With 60 needed a year, this part stands out from the wall of a balancing machine's headstock and carries a hinged shaft guard, which swings by 100 degrees. The wall is 14 mm thick and has a 16.5 mm hole on the hinge's axis and a 6 mm hole 19 mm in front of it; measured from the wall's outer face, the guard's knuckle, bored 18 mm, lies from 105 to 145 mm, and a 6 mm pin at 125 mm must stand out level to the rear, into its slot, to end the swing. Room round the axis is 27 mm in radius out to 61 mm, and beyond that the guard's front sheet passes 15 mm from the axis; the open guard weighs 6 kg, centred about 206 mm out, and a hand may push with 100 N at its far end, 396 mm out.

This is a cantilever, loaded with 60 x 0.206 + 100 x 0.396 = 52 N m at the wall. I turn it from C45 in one piece and blacken it.

At the wall it has a 50 mm boss. The boss's chamfered rim bears 24 mm from the axis, so the M16 stud behind it is drawn with only 52 / 0.024 = 2.2 kN. The stud is 26 mm long, for the wall and a thin nut. A 6 mm hole in the boss's face takes a pin that keeps the pivot from turning with the guard.

The boss ends at 59 mm, before the room narrows. From there a 24 mm neck stays 3 mm clear of the guard's sheet. The journal is 17.95 mm, to run in the 18 mm bore, and its shoulder leaves the knuckle 0.2 mm. At the journal's root the load makes 35,200 / 568 = 62 N/mm², which C45 bears easily. A 6 mm cross hole, halfway along the journal and in one plane with the hole in the boss, holds the stop pin level.

CAD program (build123d, mm):

```python
"""Guard pivot."""

import itertools
from build123d import *

X = Vector(1, 0, 0)
Z = Vector(0, 0, 1)
CUT = Mode.SUBTRACT
RUN = 0.05  # clearance of running and sliding fits, off the shaft
QUENCH_R = 0.5
CROSS_PIN = 6  # spring pins through rods, shafts and hubs
PITCH = {3: 0.5, 4: 0.7, 5: 0.8, 6: 1, 8: 1.25, 10: 1.5, 12: 1.75, 16: 2, 20: 2.5}
HEAD_L = 645
HOUSING_WALL = 14
END_PLAY = 0.2
GUARD_BOSS, KNUCKLE_X, KNUCKLE_L = (50, 59), 750, 40
KNUCKLE_BORE = 18
PIVOT_PIN_R = 19


def facing(at, way, x_dir=None):
    return Plane(origin=at, x_dir=x_dir, z_dir=way).location


def boss(d, places, way, length, mode=Mode.ADD):
    with Locations(*[facing(at, way) for at in places]):
        Cylinder(d / 2, length, align=(Align.CENTER, Align.CENTER, Align.MIN), mode=mode)


def drill(d, places, way, depth):
    boss(d, places, way, depth, CUT)


def outline(plane, points, rounded=(), radius=QUENCH_R):
    with BuildSketch(plane) as sketch:
        Polygon(*points, align=None)
        if rounded:
            fillet([sketch.vertices().sort_by_distance(corner)[0] for corner in rounded], radius)
    return sketch.sketch


def turned(start, steps, edge=1.0, root=0):
    """A stepped shaft along Z with chamfered ends and a root radius at its shoulders; each step is (diameter, where it ends), and may add a chamfer for its shoulders."""
    points, z, sizes = [(0, start)], start, [0, *(step[0] for step in steps), 0]
    for before, (d, end, *lead), after in zip(sizes, steps, sizes[2:]):
        first, last = (sum(lead) * (d - other >= 2 * sum(lead)) if other else edge for other in (before, after))
        points += [(d / 2 - first, z), (d / 2, z + first), (d / 2, end - last), (d / 2 - last, end)]
        z = end
    roots = [(min(step[0], following[0]) / 2, step[1]) for step, following in itertools.pairwise(steps) if root]
    revolve(outline(Plane.XZ, list(dict.fromkeys([*points, (0, z)])), roots, root), Axis.Z)


def groove(floor, mouth, z):
    revolve(outline(Plane.XZ, [(floor / 2, z[0]), (mouth / 2, z[0]), (mouth / 2, z[1]), (floor / 2, z[1])]), Axis.Z, mode=CUT)


def thread_relief(d, shoulder, way):
    groove(d - 1.6 * PITCH[d], d + 1, (shoulder, shoulder + way * 2 * PITCH[d]))


knuckle = KNUCKLE_X - HEAD_L
with BuildPart() as pivot:
    turned(-HOUSING_WALL - 12, [(16, 0), (*GUARD_BOSS, 1), (24, knuckle - END_PLAY), (KNUCKLE_BORE - RUN, knuckle + KNUCKLE_L)], 1.5)
    thread_relief(16, 0, -1)
    drill(CROSS_PIN, [(-KNUCKLE_BORE / 2, 0, knuckle + KNUCKLE_L / 2)], X, KNUCKLE_BORE)
    drill(CROSS_PIN, [(-PIVOT_PIN_R, 0, 0)], Z, 14)  # pinned against turning

result = pivot.part
```
